A lid is needed over the membrane keypad and display on top of a robotic mower, to keep off sun, clippings and most of the rain. Take the middle of its hinge line as datum, y forward. Two ears with 3 mm pins have their inner faces at x ±44. The tray's side walls, on which the lid rests, lie between 59.4 and 63 mm from the middle, in a plane through the hinge line that falls 4° toward the front, and a stop button begins at y −105. A 6 × 3 mm magnet in the tray at (−51, −72) holds the lid shut by a like magnet. Two rain electrodes on the hinge line at x ±5 must stay open to the sky. The owner opens it with one finger, often gloved, to about 170°. 30,000 a year.

It lies in the sun for years and is seen from above, so it is moulded in ASA, 2.2 mm thick. At 123 × 89 mm it covers the tray and rests on both side walls. The top rises to 7 mm and is flat over its middle 95 × 61 mm; water runs off because the lid falls 4° toward the front with the walls.

The front edge ends 6 mm behind the hinge line, and only two knuckles reach forward to the pins. They are 21 mm wide and start 22.6 mm from the middle, well clear of the electrodes. Their 3.2 mm holes turn freely on the pins.

For the finger, a hollow tab rises to 15.5 mm at the rear. Its mouth faces back, at least 44 mm wide and about 9 mm high, and a fingertip hooks in under its roof. Some rain can enter there, which the membrane keypad bears.

A boss under the lid at (−51, −72) has a pocket for the glued magnet.

The model, in build123d:

```python
"""Keypad lid. The lid over the keypad, with its finger tab; its origin is on the hinge."""

import math
from build123d import *

SIDES = (-1, 1)  # left, right
DRAFT = 1
PIN_D = 3
PIN_PLAY = 0.2
LID_EAR_X = 44
LID = [(61.5, -95, 9), (61.5, -6, 8)]  # from the hinge
TAB_HALF, TAB_H, TAB_Y = 26, 15.5, -91.4
EAR_R = 3.6
KNUCKLE_W = 21
KNUCKLE_L = 13
LID_CATCH = (-51, -72)
MAGNET_D = 6
CATCH_H = 3


def tan(degrees):
    return math.tan(math.radians(degrees))


def tilted(z, fall):
    return Plane((0, 0, z), x_dir=(1, 0, 0), z_dir=(0, tan(fall), 1))


def both(half):
    """A right half and its mirror image, anticlockwise."""
    return [*half, *((-p[0], *p[1:]) for p in reversed(half) if p[0])]


def rounded(corners, inset=0):
    """A closed outline through corners (x, y, radius), anticlockwise, moved inward by inset."""
    arcs = []
    for before, (x, y, r), after in zip([corners[-1], *corners], corners, [*corners[1:], corners[0]]):
        at = Vector(x, y)
        u, v = (at - Vector(*before[:2])).normalized(), (Vector(*after[:2]) - at).normalized()
        turn = math.atan2(u.cross(v).Z, u.dot(v))
        way, left = math.copysign(1, turn), Vector(-u.Y - v.Y, u.X + v.X).normalized()
        at, r = at + left * (inset / math.cos(turn / 2)), max(r - way * inset, 0.4)
        reach = r * math.tan(abs(turn) / 2)
        arcs.append((at - u * reach, at + left * (way * r * (1 / math.cos(turn / 2) - 1)), at + v * reach))
    return Wire([e for a, b in zip(arcs, [*arcs[1:], arcs[0]]) for e in (Edge.make_three_point_arc(*a), Edge.make_line(a[2], b[0]))])


def ring(half, z, inset=0, fall=0):
    """A symmetric plan as a wire at height z, falling toward the nose."""
    return loop(both(half), z, inset, fall)


def loop(corners, z, inset=0, fall=0):
    return tilted(z, fall) * rounded([(x, y / math.cos(math.radians(fall)), r) for x, y, r in corners], inset)


def tiers(*wires):
    return Solid.make_loft(wires, ruled=True)


def turned(*points):
    """A solid of revolution about z, from points (radius, z)."""
    return Solid.revolve(Face(Wire.make_polygon([(r, 0, z) for r, z in points])), 360, Axis.Z)


def boss(r, root, tip, draft=DRAFT):
    """A drafted peg of radius r at its tip."""
    return turned((0, root), (r + abs(tip - root) * tan(draft), root), (r, tip), (0, tip))


def pair(*shapes):
    return [s for shape in shapes for s in (shape, shape.mirror(Plane.YZ))]


def sideways(side, x=0, y=0, z=0):
    """A place whose z points out to that side."""
    return Pos(side * x, y, z) * Rot(0, 0, 90 - 90 * side) * Rot(0, 90, 0)


def magnet_boss(length):
    return boss(MAGNET_D / 2 + 1.5, length, 0)


def magnet_seat(height, depth=0):
    """The pocket for a glued magnet, which stands on z = 0; its boss is cored to depth."""
    r = MAGNET_D / 2 + 0.06
    core = [(r - 0.6, height), (r - 0.6 - (depth - height) * tan(DRAFT), depth)] if depth else []
    return turned((0, -1), (r, -1), (r, height), *core, (0, depth or height))


LID_MAGNET = Pos(*LID_CATCH)


def knuckles(ear_x):
    """A lid's two hinge arms, inside the ears; the axis is x."""
    def side(x, lean):
        place = lambda y, z: (x + lean * z * tan(DRAFT), y, z)
        arc = Edge.make_three_point_arc(place(-EAR_R, 0), place(0, -EAR_R), place(EAR_R, 0))
        return Wire([arc, *Wire.make_polygon([arc @ 1, place(EAR_R - 0.1, 2), place(0, EAR_R), place(-KNUCKLE_L, EAR_R), place(-KNUCKLE_L - 0.2, 0), arc @ 0], close=False).edges()])
    return pair(tiers(side(ear_x - 0.4 - KNUCKLE_W, 1), side(ear_x - 0.4, -1)))


def knuckle_holes(ear_x):
    """The pins' seats, which taper on through the knuckles to core them."""
    r, inner = (PIN_D + PIN_PLAY) / 2, ear_x - KNUCKLE_W - 1
    return [sideways(s) * turned((0, inner), (r - 0.3, inner), (r, ear_x - 5), (r, 120), (0, 120)) for s in SIDES]


TAB_FACE = Plane((0, TAB_Y, TAB_H), z_dir=(0, 1, -tan(3)))

crown = lambda wall: tiers(ring(LID, -bool(wall), wall), ring(LID, 1.6 - 0.4 * wall, 0.05 + wall), ring(LID, 3 - 0.6 * wall, 1.2 + 0.8 * wall), ring(LID, 5 - 0.9 * wall, 4.2 + 0.5 * wall), ring(LID, 7 - wall, 14))
rear = TAB_Y
tab = lambda wall, y0: tiers(*(Plane.XZ.offset(-y) * rounded([(TAB_HALF + 2 - wall, 1 - 2 * wall, 0.5), (TAB_HALF - 2 - wall, top - wall, 4 - wall), (2 + wall - TAB_HALF, top - wall, 4 - wall), (wall - TAB_HALF - 2, 1 - 2 * wall, 0.5)])
                               for y, top in ((y0, TAB_H), (rear + 8 - 0.3 * wall, TAB_H - 0.5), (rear + 24 - wall, 6.5))))
with BuildPart() as lid:
    add([crown(0), *knuckles(LID_EAR_X)])
    with BuildPart():
        add(tab(0, rear - 2))
        split(bisect_by=TAB_FACE)
    add([crown(2.2), tab(2, rear - 0.6)], mode=Mode.SUBTRACT)
    add(LID_MAGNET * magnet_boss(5))
    add([LID_MAGNET * magnet_seat(CATCH_H), *knuckle_holes(LID_EAR_X)], mode=Mode.SUBTRACT)

result = lid.part
```
